A small gearmotor opens and closes two gripper jaws through a pinion; your toothed bar carries one jaw.

Take y = 0 at the pinion's axis, with the jaw in its gripping position. From there the bar moves 10 mm outward and 13 mm inward. The pinion has 18 teeth, module 0.8, 20°, with 7.4 mm of face, and is stainless steel. The bar slides in an anodised aluminium groove 8.08 mm wide and 8.06 deep, which runs from y -38 to 38. A flat cover closes it from y -38 to 7; beyond that it is open, and the jaw sits on the bar there. The jaw is held by two M2.5 screws at y 25 and 33.

The pinion's peak torque is 0.6 N·m, shared by two bars. No grease, because cups are handled here. The same bar serves both jaws: 300 a year.

Square bar of 8 mm fits the groove as bought, so only the ends, teeth and threads are cut. Brass C360 runs dry against both stainless steel and anodised aluminium, and cuts cleanly.

With both jaws on a cup, each bar takes at most 0.6 / (2 × 0.0072) = 42 N. If one jaw alone is blocked, its bar takes it all: 0.6 / 0.0072 = 83 N. With a form factor of 0.4, tooth bending is then 83 / (7.4 × 0.8 × 0.4) = 35 MPa, which is little for brass.

The travel brings the stretch from y -10 to 13 past the pinion. Seventeen tooth gaps, cut from y -22.6 to 17.6, cover it with at least 4.6 mm over at each end. Beyond them the bar stays solid for the jaw's two M2.5 threads, which go right through its 8 mm.

The bar is 64 mm long, from y -26 to 38. Opened by 10 mm, it still has 54 mm in the groove, 23 mm of that under the cover. Turned half round, the same piece serves the other jaw.

The part in FreeCAD (millimetres):

```python
"""Rack."""

import math

import FreeCAD as App
import Part
from FreeCAD import Vector

GRIP_TUBE_Z = (46, 136)
HEAD = (36, 76, 18)
RACK = 8
RACK_Y = (-26, 38)
JAW_SCREW_Y = (25, 33)
MODULE = 0.8
TEETH = 18
PITCH_R = MODULE * TEETH / 2
RACK_Z = GRIP_TUBE_Z[1] + HEAD[2] - RACK
RACK_X = PITCH_R - MODULE + RACK / 2

RACK_GAPS = [k * math.pi * MODULE for k in range(-9, 8)]


def make_rack():
    """Teeth toward -x; the jaw is screwed to its outer end."""
    root, tip, lean = PITCH_R + 1.25 * MODULE, PITCH_R - MODULE, math.tan(math.radians(20))
    width = lambda x: math.pi * MODULE / 4 + 0.03 - (x - PITCH_R) * lean
    corners = [(tip, RACK_Y[0]), (tip + RACK, RACK_Y[0]), (tip + RACK, RACK_Y[1]), (tip, RACK_Y[1])]
    for y in reversed(RACK_GAPS):
        corners += [(tip, y + width(tip)), (root, y + width(root)), (root, y - width(root)), (tip, y - width(tip))]
    points = [Vector(x, y, RACK_Z) for x, y in corners]
    profile = Part.Face(Part.makePolygon(points + points[:1]))
    rack = profile.extrude(Vector(0, 0, RACK))
    holes = [Part.makeCylinder(2.5 / 2, RACK, Vector(RACK_X, y, RACK_Z)) for y in JAW_SCREW_Y]
    return rack.cut(holes)


result = make_rack()
Part.show(result)
```
